Tub of an 11 kg robotic mower; keeps electronics dry (IP55). 30,000 a year. Datum: lawn between the drive wheels; x right, y forward, z up, mm. Mirror x unless noted.

- Lid: joint z168, outline (133,-122) R30, (133,300) R40, (66,365) R30, 4 mm sealing cord; screws (50,-133),(144,-68),(144,52),(144,150),(144,245),(127,321),(56,376).
- Gearmotors: axis y-6, z121; flange seats x142, each sealed by a 47×2 O-ring; gearbox Ø45; screws 47 square.
- Caster bearings 22×7: (109,358), outer faces z121, z168.
- Battery 114×68×38, changed from below: (0,-69); Ø16 plug (35,-69), unmirrored, with a flat 7.4 from its middle toward +x; cover screws (0,-116),(0,-22),(73,-97),(73,-41).
- Ø14 key: (0,14), tapering to Ø12.2 at its top, z142.
- Cutter: (0,176); bellows bead Ø111, z166; guide screws Ø128 at 45°; guard sweeps Ø234 to z129.
- Boards, z150: (84,-75),(84,31),(18,-75),(36,62),(30,281),(66,315); right only (72.5/119.5,98.5/157.5).
- Bumper strikes (36,-146,100).
- Sensors' lead Ø3.5: (-88,176), z152, unmirrored.
- Thread-forming screws: boards 2.9×9.5, all others 4.2×13.

One wheel may carry 108 N; one hand carries everything at the tail.

Many seats at fixed places in one watertight wall call for a moulding. PP-GF30 is stiff, and water doesn't swell it. Most walls are 3 mm.

The floor has two levels. A deep belly at z 82 takes the battery and key, and a floor at z 135 clears the cutter's guard by 6 mm. Bay and key socket open downward and are closed above, so only the plug's hole needs a seal toward the electronics. The battery is kept dry by its cover's gasket, 5.5 mm wide, which bears on the belly round the bay.

The rim has a groove 3 mm deep, which squeezes the 4 mm cord by a quarter. The lid's screws stand outside it.

Each caster tower holds its bearings 40 mm apart between centres, and ribs tie it to the walls. Ribs also stiffen both floors.

The main draw is vertical, with 1° on the outside. The gearbox seats point sideways, so each needs a slide. The tallest board posts are cored from below to keep their walls thin.

In two places draft would leave slits too thin to mould, so the parts overlap there by at least 0.3 mm. The ribs that centre the battery are drawn 0.5 mm past the bay's width at its mouth; drawn just to that width, they would stand up to 0.16 mm off its wall. The wide lower part of the guide screws' posts measures 13 mm at its top; with 12 mm it would stand 0.15 mm off the cutter's well.

At the tail a downward-opening grip leaves about 20 mm for fingers. Its back also takes the bumper's blow.

CAD program (CadQuery, mm):

```python
"""Lower chassis."""

import math
import cadquery as cq

SIDES = (1, -1)  # right, left
WALL = 3
BIG_PILOT = 3.3
BIG_BOSS = 9
BIG_DEEP = 11.5
SMALL_PILOT = 2.3
SMALL_BOSS = 6.5
SMALL_DEEP = 9
PLAN = [(133, -122, 30), (133, 300, 40), (66, 365, 30)]  # right half at the seam: x, y, radius
BELLY_Z = 82
FLOOR_Z = 135
STEP_Y = 48
SEAM_Z = 168
RIM_W = 7.5
CORD_AT = 2.3
GROOVE_W = 5.2
GROOVE_H = 3
LID_SCREWS = [(50, -133), (144, -68), (144, 52), (144, 150), (144, 245), (127, 321), (56, 376)]
BAY, BAY_Y, BAY_H = (124, 74), -69, 47
BAY_ROOF, BAY_REACH = 2.5, 47
BAY_SCREWS = [(x, BAY_Y + s * y) for x, y in ((73, 28), (0, BAY_REACH), (-73, 28)) for s in SIDES]
PACK = (114, 68, 38)
PACK_LEAD = (35, BAY_Y)
PLUG_D = 16
PLUG_FLAT = 7.4
GRIP, GRIP_BACK, GRIP_FOOT, GRIP_WALL = 108, -146, 90, 4  # the carrying grip behind the tail wall: width, y of its back, its lower edge, its wall at the root
KEY_AT = (0, 14)
KEY_D = 14
KEY_TOP = 143
MAIN_Z = 150
MAIN_SCREWS, BAY_POSTS, STEP_POSTS = [(84, -75), (84, 31)], [(18, -75)], [(36, 62)]  # on the belly, on the bay's roof and on the high floor
CHARGER_AT = (96, 128)
CHARGER_SCREWS = [(23.5, -29.5), (23.5, 29.5)]
FRONT_Y = 298
FRONT_Z = 150
FRONT_SCREWS = [(30, FRONT_Y - 17), (66, FRONT_Y + 17)]
LEAD_LANE = 88
AXLE_Y = -6
WHEEL_R = 121
SEAT_X = 142
FLANGE_PITCH = 47
GEARBOX_D = 45
CASTER_AT = (109, 358)
TOWER_Z = 121
CUTTER_Y = 176
WELL_R = 54
WELL_TOP = 166
GUIDE_PCD = 128


def rounded(on, corners, grow=0):
    """The outline through corners (x, y, radius), anticlockwise, grown all round, drawn on a workplane."""
    points, ends = [cq.Vector(c[0], c[1]) for c in corners], []
    for k, corner in enumerate(corners):
        a, b = (points[k] - points[k - 1]).normalized(), (points[(k + 1) % len(points)] - points[k]).normalized()
        turn = math.atan2(a.cross(b).z, a.dot(b))
        out = (cq.Vector(a.y, -a.x) + cq.Vector(b.y, -b.x)).normalized()
        tip = points[k] + out * (grow / math.cos(turn / 2))
        r = max(corner[2] + math.copysign(1, turn) * grow, 0.3) if corner[2:] else 0
        leg = r * abs(math.tan(turn / 2))
        arc = (tip - a * leg, tip - out * math.copysign(r / math.cos(turn / 2) - r, turn), tip + b * leg)
        ends.append((*[v.toTuple()[:2] for v in arc], r))
    for k, (a, middle, b, r) in enumerate(ends):
        on = on.lineTo(*a) if k else on.moveTo(*a)
        if r:
            on = on.threePointArc(middle, b)
    return on.close()


def both(half):
    """Places or corners of the right half, and their mirror images."""
    return [*half, *[(-p[0], *p[1:]) for p in half[::-1]]]


def oblong(w, d, r=0, x=0, y=0):
    return [(x + sx * w / 2, y + sy * d / 2, *[r] * bool(r)) for sx, sy in ((1, -1), (1, 1), (-1, 1), (-1, -1))]


def ring(r, count, start=0, x=0, y=0):
    return [(x + r * math.cos(a), y + r * math.sin(a)) for a in (math.radians(start + 360 * k / count) for k in range(count))]


def shrink(z0, z1, draft):
    return abs(z1 - z0) * math.tan(math.radians(draft))


def prism(corners, z0, z1, draft=0, grow=0, on="XY"):
    """An outline drawn from z0, where it has its size, to z1 with draft."""
    start = rounded(cq.Workplane(on).workplane(offset=z0), corners, grow)
    if not draft:
        return start.extrude(z1 - z0)
    return rounded(start.workplane(offset=z1 - z0), corners, grow - shrink(z0, z1, draft)).loft(ruled=True)


def peg(d, z0, z1, draft=0, x=0, y=0, on=cq.Plane.XY()):
    base, way = on.toWorldCoords((x, y, z0)), on.zDir * math.copysign(1, z1 - z0)
    if not draft:
        return cq.Solid.makeCylinder(d / 2, abs(z1 - z0), base, way)
    return cq.Solid.makeCone(d / 2, d / 2 - shrink(z0, z1, draft), abs(z1 - z0), base, way)


def pegs(d, z0, z1, draft=0, at=((0, 0),), on=cq.Plane.XY()):
    """Round bosses to join, or round holes to cut."""
    return cq.Workplane("XY").newObject([peg(d, z0, z1, draft, *p[:2], on) for p in at])


def lead_ins(d, z, way, at=((0, 0),), size=0.6, on=cq.Plane.XY()):
    """Chamfers of 30 degrees at the mouths of holes that run from z along way."""
    return pegs(d + 2 * shrink(0, size, 30), z, z + way * 2 * size, 30, at, on)


def strip(a, b, width):
    a, b = cq.Vector(*a[:2]), cq.Vector(*b[:2])
    side = (b - a).normalized().cross(cq.Vector(0, 0, 1)) * (width / 2)
    return [(p.x, p.y) for p in (a + side, b + side, b - side, a - side)]


def ribs(lines, z0, z1, thick=2):
    return cq.Workplane("XY").newObject([prism(strip(a, b, thick), z0, z1, 0.6).val() for a, b in lines])


def sideways(profile, half=300):
    """A side view (y, z, radius) drawn right across."""
    return prism(profile, -half, half, on="YZ")


def tub(inset, radius):
    """The chassis' body, inset from its outside: a deep belly behind, and a high floor over the disc."""
    step = [(STEP_Y - inset - 3, BELLY_Z - 10), (400, BELLY_Z - 10), (400, FLOOR_Z + inset), (STEP_Y - inset, FLOOR_Z + inset, 3 + inset)]
    return (
        prism(both(PLAN), SEAM_Z + inset, BELLY_Z + inset, 1, -inset)
        .cut(sideways(step))
        .faces("<Z")
        .edges()
        .fillet(radius)
    )


def pillars(body, places, foot, top, d, pilot, deep, wider=3):
    """Tall bosses on a floor whose underside is at foot, cored from below; their lower part is so much wider."""
    shoulder = top - deep - 2
    return (
        body.union(pegs(d + wider, shoulder, foot + 1, -1, places))
        .union(pegs(d, shoulder, top, 0.6, places))
        .cut(pegs(d - 1.6, shoulder - 2.5, foot, -1, places))
        .cut(pegs(pilot, top, top - deep, 0, places))
    )


def seat_plane(side):
    """On the rear axle, with z outward."""
    return cq.Plane(origin=(0, AXLE_Y, WHEEL_R), xDir=(0, side, 0), normal=(side, 0, 0))


GUIDE_SCREWS = ring(GUIDE_PCD / 2, 4, 45, 0, CUTTER_Y)
CHARGER_POSTS = [(CHARGER_AT[0] + x, CHARGER_AT[1] + y) for x, y in both(CHARGER_SCREWS)]
FLANGE_SCREWS = [c[:2] for c in oblong(FLANGE_PITCH, FLANGE_PITCH)]


def toward_wall(p):
    """The point inside the chassis' wall that is nearest to a place outside it."""
    p, spots = cq.Vector(*p[:2]), []
    for edge in rounded(cq.Workplane("XY"), both(PLAN), -1.6).edges().vals():
        if edge.geomType() == "CIRCLE":
            middle = edge.arcCenter()
            spots.append(middle + (p - middle).normalized() * edge.radius())
        else:
            a, b = edge.startPoint(), edge.endPoint()
            along = (b - a).normalized()
            spots.append(a + along * min(max((p - a).dot(along), 0), (b - a).Length))
    nearest = min(spots, key=lambda spot: (spot - p).Length)
    return nearest.x, nearest.y


def make_lower_chassis():
    plan, bay, (cx, cy) = both(PLAN), oblong(*BAY, 6, 0, BAY_Y), CASTER_AT
    flare = rounded(cq.Workplane("XY", origin=(0, 0, SEAM_Z - 8.5)), plan, -1).workplane(offset=3)
    chassis = (
        tub(0, 6)
        .union(rounded(flare, plan, RIM_W).loft(ruled=True))
        .union(prism(plan, SEAM_Z, SEAM_Z - 5.5, 0, RIM_W))
        .union(pegs(BIG_BOSS, SEAM_Z, SEAM_Z - 14, 0.6, both(LID_SCREWS)))
        .union(ribs([(p, toward_wall(p)) for p in both(LID_SCREWS)], SEAM_Z - 3, SEAM_Z - 13))
    )
    for side in SIDES:
        seat = seat_plane(side)  # the gearmotor's seat
        tower = (side * cx, cy)  # the caster's tower
        stays = [(tower, toward_wall((side * (cx + dx), cy + dy))) for dx, dy in ((0, -30), (-30, 0))]
        web = [(side * x, y) for x, y in ((cx + 12, cy - 5), (cx - 5, cy + 12), (cx - 42, cy + 4), (cx + 4, cy - 42))][::side]
        chassis = (
            chassis.union(pegs(GEARBOX_D + 9, SEAT_X, PLAN[0][0] - 3, -1, on=seat))
            .union(pegs(BIG_BOSS, SEAT_X, PLAN[0][0] - 3, -1, FLANGE_SCREWS, on=seat))
            .union(prism(web, SEAM_Z, SEAM_Z - WALL))
            .union(pegs(28, SEAM_Z, TOWER_Z, 0.6, [tower]))
            .union(ribs(stays, SEAM_Z - 1, FLOOR_Z + 2, 3))
        )
    grip, tail = oblong(GRIP, 60, 8, 0, GRIP_BACK + 30), prism(plan, SEAM_Z, BELLY_Z, 1, -0.5)  # the grip opens downward
    handle = prism(grip, SEAM_Z, GRIP_FOOT, 0.55).cut(prism(grip, SEAM_Z - WALL, GRIP_FOOT, -0.55, -GRIP_WALL)).cut(tail)
    groove = prism(plan, SEAM_Z, SEAM_Z - GROOVE_H, 0, CORD_AT + GROOVE_W / 2).cut(
        prism(plan, SEAM_Z, SEAM_Z - GROOVE_H, 0, CORD_AT - GROOVE_W / 2)
    )
    chassis = (
        chassis.union(handle)
        .cut(tub(WALL, 3))
        .cut(groove)
        .cut(pegs(BIG_PILOT, SEAM_Z, SEAM_Z - BIG_DEEP, 0, both(LID_SCREWS)))
    )
    for side in SIDES:
        seat = seat_plane(side)
        chassis = (
            chassis.cut(pegs(GEARBOX_D + 0.7, SEAT_X, PLAN[0][0] - 8, 0.55, on=seat))
            .cut(lead_ins(GEARBOX_D + 0.7, SEAT_X, -1, on=seat))
            .cut(pegs(BIG_PILOT + 0.1, SEAT_X, PLAN[0][0] - 1.3, 0.6, FLANGE_SCREWS, on=seat))
        )
    towers = both([CASTER_AT])
    chassis = (
        chassis.cut(pegs(21.95, SEAM_Z, SEAM_Z - 7, 0, towers))  # seats of 608 bearings
        .cut(pegs(21.95, TOWER_Z, TOWER_Z + 7, 0, towers))
        .cut(pegs(19.8, SEAM_Z - 7, TOWER_Z + 7, 0.6, towers))
        .cut(lead_ins(21.95, SEAM_Z, -1, towers))
        .cut(lead_ins(21.95, TOWER_Z, 1, towers))
    )
    # ribs on both floors
    low = [((x, -30), (x, STEP_Y - 4)) for x in (-36, 36)] + [((-129.5, y), (129.5, y)) for y in (-31, 26)]
    high = [((-131, y), (131, y)) for y in (70, 120, CUTTER_Y, 232, 270)] + [((x, STEP_Y + 3), (x, 270)) for x in (-85, 0, 85)]
    fork = [((4 * s - LEAD_LANE, CUTTER_Y), (11 * s - LEAD_LANE, CUTTER_Y)) for s in SIDES]
    chassis = (
        chassis.union(ribs(low, BELLY_Z + 2, BELLY_Z + 13))
        .union(ribs(high, FLOOR_Z + 2, FLOOR_Z + 11))
        .union(ribs(fork, FLOOR_Z + 10, FLOOR_Z + 25, 1.8))  # a fork for the sensors' lead
    )
    # the battery's bay opens downward
    chassis = chassis.union(prism(bay, BELLY_Z + 1, BELLY_Z + BAY_H + BAY_ROOF, 1, BAY_ROOF)).cut(prism(bay, BELLY_Z, BELLY_Z + BAY_H, 1))
    # the ribs that centre the battery are drawn 0.5 past the bay's mouth, so that draft opens no slit at the wall
    stays = [((x, BAY_Y + s * (PACK[1] / 2 + 0.2)), (x, BAY_Y + s * (BAY[1] / 2 + 0.5))) for x in (-45, 45) for s in SIDES]
    stays += [((s * (PACK[0] / 2 + 0.2), y), (s * (BAY[0] / 2 + 0.5), y)) for y in (BAY_Y - 20, BAY_Y + 20) for s in SIDES]
    half = math.sqrt(PLUG_D**2 / 4 - PLUG_FLAT**2)
    plug = (  # a round with one flat
        cq.Workplane("XY", origin=(*PACK_LEAD, BELLY_Z + BAY_H - 1))
        .moveTo(PLUG_FLAT, half)
        .threePointArc((-PLUG_D / 2, 0), (PLUG_FLAT, -half))
        .close()
        .extrude(BAY_ROOF + 2)
    )
    chassis = (
        chassis.union(ribs(stays, BELLY_Z + BAY_H + 0.5, BELLY_Z + 12, 2.2))
        .cut(plug)
        .union(pegs(BIG_BOSS, BELLY_Z + 1, BELLY_Z + 13.5, 0.6, BAY_SCREWS))
        .union(pegs(BIG_BOSS - 0.4, BELLY_Z, BELLY_Z + 6, -0.6, [(0, BAY_Y - BAY_REACH)]))  # fills the belly's round edge
        .cut(pegs(BIG_PILOT, BELLY_Z, BELLY_Z + 11, 0, BAY_SCREWS))
    )
    # blind socket of the safety key
    chassis = (
        chassis.union(pegs(KEY_D + 6, BELLY_Z + 1, KEY_TOP + 2, 0.6, [KEY_AT]))
        .cut(pegs(KEY_D + 0.6, BELLY_Z, KEY_TOP, 0.6, [KEY_AT]))
        .cut(lead_ins(KEY_D + 0.6, BELLY_Z, 1, [KEY_AT], 1))
    )
    # the cutter's well
    chassis = chassis.union(pegs(2 * WELL_R + 7, WELL_TOP, FLOOR_Z + 1, -1.5, [(0, CUTTER_Y)]))
    chassis = pillars(chassis, GUIDE_SCREWS, FLOOR_Z, WELL_TOP, BIG_BOSS, BIG_PILOT, BIG_DEEP, 4)  # these run into the well's wall
    chassis = chassis.cut(pegs(2 * WELL_R, WELL_TOP, FLOOR_Z - 1, -1.5, [(0, CUTTER_Y)]))
    chassis = pillars(chassis, both(MAIN_SCREWS), BELLY_Z, MAIN_Z, SMALL_BOSS, SMALL_PILOT, SMALL_DEEP)
    for places, top, foot in (
        (both(BAY_POSTS), MAIN_Z, BELLY_Z + BAY_H),
        (both(STEP_POSTS) + CHARGER_POSTS, MAIN_Z, FLOOR_Z),
        (both(FRONT_SCREWS), FRONT_Z, FLOOR_Z),
    ):
        chassis = chassis.union(pegs(SMALL_BOSS, top, foot + 1, -0.6, places)).cut(pegs(SMALL_PILOT + 0.1, top, foot + WALL, 0.55, places))
    return chassis


result = make_lower_chassis()
```
